- Carries a robot joint's motor rotor, drives its strain wave gear and holds its brake. Speed 3,000 rpm, peak torque 1.5 N m.
- Datum: the front end. Distances run rearward, in mm.
- 0 to 4.5: the gear's cam, bore 18, to be centred within 0.02.
- 4.5 to 10.5: a cam hub, bore 17.96, pressed on.
- 13.5 to 18.5: a lip seal for 20.
- 19.5 to 26.5 and 65 to 72: ball bearings, 20 x 32 x 7, preloaded toward each other.
- 31.5 to 53.5: the rotor, bore 40, bonded.
- From 72: a brake hub, clamped against the rear bearing. From 74 its bore has two flats, 19.3 apart.
- 83 to 86: its nut, M19 x 1.
- 86 to 87.5: an encoder disc, bore 17.64.
- A 14 mm tube runs through the middle and turns slowly.
- 3,000 a year.

Everything that turns at motor speed is centred on this shaft, so accuracy matters more than strength. At 1.5 N m the thinnest driving section, 18 mm outside and 15 mm inside, sees about 2.5 MPa in shear.

It is turned from 42CrMo4. The flats are milled, and the bearing journals and the nose are ground. The journals are 20.01 mm, a light press in the bearings. The nose is 17.994 mm, which keeps the cam within its 0.02 mm.

The 15 mm bore clears the tube by 0.5 mm all round. Diameters step down from the rotor's flange toward both ends, so every part slides on from its own side. The 22.6 mm collars stop the bearings, and a 42 mm flange stops the rotor. The rotor's seat is 39.94 mm, for a 0.03 mm bond line.

Two flats, 19.1 mm apart, drive the brake hub. They are only 0.45 mm deep, so 2 mm of wall remains.

CAD program (CadQuery, mm):

```python
"""Large motor shaft. +z runs rearward; z = 0 is where the joint's two axes cross, 52 behind the shaft's front end."""

import cadquery as cq

SNUG = 0.003  # off the radius of the nose, which is ground to js5 about its size as drawn: it centres the wave generator (the cam), whose bore is H6
BOND = 0.03  # bond line of a round seat
JOURNAL_OVER = 0.005  # k5, on the radius

# Shaft bearings and wire tube
journal = 10
bearing_w = 7
tube = 7  # wire tube, outside
nut = journal - 0.5  # thread on the shaft's tail, pitch 1

# Module
out = 67.5  # to the output face
top = 68  # to the cap's top
hub_length = 9.5  # output flange
spline_w = 7.5
race_w = 17
brim = 3
stack = 18
overhang = 5
rotor_seat = 20

FRONT_PLATE = 4
CAM_BOSS = 3
CAM_HUB = 6
TUBE_SEAL_AT = 2.5
TUBE_SEAL_W = 3
REAR_ROOM = 46
CARRIER_LIP = 1.2
WAVE = 0.8
WHEEL_AT = 4
WHEEL = 2
LINING = 0.8
PRESSURE_PLATE = 1
SPRING_ROOM = 1.2
FLAT = 0.45
NUT_W = 3
MOTOR_DISC = 1.5
PRESSURE_PLATE_AT = WHEEL_AT + WHEEL + LINING
NUT_AT = PRESSURE_PLATE_AT + PRESSURE_PLATE + SPRING_ROOM

z_spline = hub_length - out
z_race = z_spline + spline_w + 1
z_brim = z_race + race_w
z_shoulder = z_brim + brim + FRONT_PLATE
z_stack = z_shoulder + 2 + overhang
z_carrier = top - REAR_ROOM  # the carrier's rear face

cam_end = z_spline + spline_w + CAM_BOSS  # where the wave generator lies against the cam hub
rear_bearing_at = z_carrier - CARRIER_LIP - WAVE - bearing_w
thread_end = z_carrier + NUT_AT + NUT_W - 0.1

# Hollow motor shaft; both journals are k5, and its tail carries the brake's nut and centres the motor's encoder disc
bore = tube + 0.5
seat = journal + JOURNAL_OVER
collar = journal + 1.3
nose = journal - 1 - SNUG
rotor = rotor_seat - BOND
stop = rotor_seat + 1
tail = nut - 0.7
z0 = z_spline + TUBE_SEAL_AT + TUBE_SEAL_W + 0.5
z1 = z_carrier + NUT_AT + NUT_W + MOTOR_DISC - 0.1
a = z_stack - 2
b = z_stack + stack + 2
shoulder = cam_end + CAM_HUB
seat_end = z_carrier + WHEEL_AT

shaft = (
    cq.Workplane("XZ")
    .polyline([
        (bore, z0),
        (nose - 0.3, z0), (nose, z0 + 0.3),
        (nose, shoulder),
        (seat - 0.3, shoulder), (seat, shoulder + 0.3),
        (seat, z_shoulder),
        (collar, z_shoulder),
        (collar, a - 2),
        (stop - 0.3, a - 2), (stop, a - 1.7),
        (stop, a),
        (rotor, a),
        (rotor, b - 0.5), (rotor - 0.5, b),
        (collar, b),
        (collar, rear_bearing_at),
        (seat, rear_bearing_at),
        (seat, seat_end - 0.3), (seat - 0.3, seat_end),
        (nut, seat_end),
        (nut, thread_end - 0.3), (nut - 0.3, thread_end),
        (tail, thread_end),
        (tail, z1 - 0.2), (tail - 0.2, z1),
        (bore, z1),
    ])
    .close()
    .revolve(360, (0, 0), (0, 1))
)

# flats that drive the brake hub
flat_at = journal - FLAT
flats = (
    cq.Workplane("XY", origin=(0, 0, z_carrier - CARRIER_LIP))
    .pushPoints([(flat_at + 1, 0), (-flat_at - 1, 0)])
    .rect(2, 12)
    .extrude(CARRIER_LIP + WHEEL_AT)
)

result = shaft.cut(flats)
```
